Between the chassis and the upper body of a small indoor robot lies a level platform. Positions are in mm from the robot's middle, x to the side and y to the rear. Six pillars with 8 mm end faces and M3 threads carry it at (±82, −58), (±108, −3) and (±60, 50); two posts stand on it, with M4 threads in their feet at (±66, ±12); and a 110 × 86 circuit board is held above it at (±51, −42) and (±51, 36), M3. Cables with plugs pass at (32, −54) and (32, 48) in rubber grommets with an 18 mm seat, while a 17 mm ultrasonic sensor reaches back to y = −63 on the middle line, with its lead rising at y = −56.5. Each post presses down with up to 61 N, the cover around leaves 236 mm of width, and 50 platforms are needed a year.

Everything that meets this platform is a screw or a cable at a known point, so a flat plate will do: 2 mm aluminium 5052-H32, laser-cut, with no bends.

The post's load decides the thickness. Take only a 60 mm wide strip between the front and rear pillars, 110 mm apart: 61 × 110/4 = 1,680 N mm. Across a 4.5 mm screw hole that gives about 45 MPa, well under the yield of roughly 190.

The outline runs round the pillars and is 227 mm wide, inside the 236 allowed. A notch in the front edge, 12 mm deep and 28 mm wide at its bottom before rounding, lets the sensor and its lead pass.

Pillar holes are 3.4 mm and post holes 4.5 mm. The board's four holes are 4.2 mm for pressed-in standoffs, so its screws go in from above with no nut to hold. Corners have a 5 mm radius.

The model, in OpenSCAD:

```openscad
// Deck.

$fn = 96;

AXLE_Y = -3;
SHEET = 2;
DECK_OUTLINE = [[0, -54], [14, -54], [20, -66], [88, -66], [113.5, -20], [113.5, 0], [68, 60]];
CORNER_R = 5;
PILLARS = [for (s = [1, -1], p = [[82, -58], [108, AXLE_Y], [60, 50]]) [s * p.x, p.y]];
GROMMETS = [[32, -54], [32, 48]];
GROMMET_HOLE = 18;
POST_BOLT_X = 66;
POST_BOLT_Y = 12;
M3 = 3.4;
M4 = 4.5;
CLINCH_M3 = 4.2;
PCB_MARGIN = 4;
POWER_PCB = [110, 86];
POWER_Y = -3;

function grid(w, h) = [for (x = [w / 2, -w / 2], y = [h / 2, -h / 2]) [x, y]];

function board_holes(size) = grid(size.x - 2 * PCB_MARGIN, size.y - 2 * PCB_MARGIN);

// A whole outline from the corners of its right half, the first of them on the middle line.
function mirrored(half) = concat(
    half,
    [for (i = [len(half) - 1 : -1 : 1]) [-half[i].x, half[i].y]]
);

POWER_POSTS = [for (p = board_holes(POWER_PCB)) [p.x, POWER_Y + p.y]];
POST_BOLTS = grid(2 * POST_BOLT_X, 2 * POST_BOLT_Y);

module holes(points, d) {
    for (p = points)
        translate(p)
            circle(d = d);
}

// Rounds the inner and the outer corners alike.
module rounded(r) {
    offset(r = r)
        offset(r = -2 * r)
            offset(delta = r)
                children();
}

module deck() {
    linear_extrude(SHEET)
        difference() {
            rounded(CORNER_R)
                polygon(mirrored(DECK_OUTLINE));
            holes(PILLARS, M3);
            holes(POST_BOLTS, M4);
            holes(POWER_POSTS, CLINCH_M3);
            holes(GROMMETS, GROMMET_HOLE);
        }
}

deck();
```
